The nose of a 1.6 kg floor robot rests on a small swivelling roller.

- Pin: steel, 2 mm, fixed in the fork, 9 mm above the floor. The roller turns on it.
- Fork: its cheeks are 10.5 mm apart at the pin and 10.2 mm at the top. A boss comes down to 10 mm above the pin, starting 3 mm ahead of it.
- Load: about 5 N, and up to 16 N when the robot is set down on its nose.
- Speed: 0.23 m/s, for 400 hours, with no lubrication.
- It rolls on tiles, wood and low rugs, must not mark them, and should swivel easily when the robot turns on the spot.
- Hair and grit will get in.
- 100,000 a year.

The pin's height fixes the radius at 9 mm. Nylon runs dry on steel, wears slowly and leaves no marks, so the roller is one PA6 moulding without a bush.

The tread is 9.2 mm wide and crowned: it falls by 0.5 mm from the middle to each edge, and the edges are rounded. On a hard floor only a narrow middle strip touches, so the roller scrubs little as the fork swivels.

The hub is 9.8 mm long, which leaves about 0.3 mm to each cheek at the pin. Its bore is 2.2 mm wide. Even at 16 N the pressure is only 16 / (2 x 9.8) = 0.8 MPa. Rim and hub are joined by a 2 mm web in the middle, so no section is thick enough to sink. The two sides are alike, and the mould parts on the crown, the widest point. The roller passes 1.4 mm below the fork's boss.

CAD program (OpenSCAD, mm):

```openscad
// Caster roller.

$fn = 96;

roller_r = 9;
rim_r = roller_r - 0.5;
rim_z = 4.6;
rim_fillet = 0.6;
fillet_steps = 16;

// The tread slopes from its crown at z = 0 to the rim.
slope = atan2(roller_r - rim_r, rim_z);
fillet_z = rim_z - rim_fillet;
fillet_x = roller_r - fillet_z * tan(slope) - rim_fillet / cos(slope);

// Upper half of the profile as (r, z), from the bore out to the tread.
half = concat(
    [[1.1, 4.9], [2.7, 4.9], [2.8, 1], [roller_r - 2.1, 1], [roller_r - 2, rim_z]],
    [for (i = [0 : fillet_steps])
        let (a = 90 + (slope - 90) * i / fillet_steps)
        [fillet_x + rim_fillet * cos(a), fillet_z + rim_fillet * sin(a)]]
);

module lathe(profile) {
    rotate_extrude()
        polygon(profile);
}

lathe(concat(
    [for (c = half) [c[0], -c[1]]],
    [[roller_r, 0]],
    [for (i = [len(half) - 1 : -1 : 0]) half[i]]
));
```
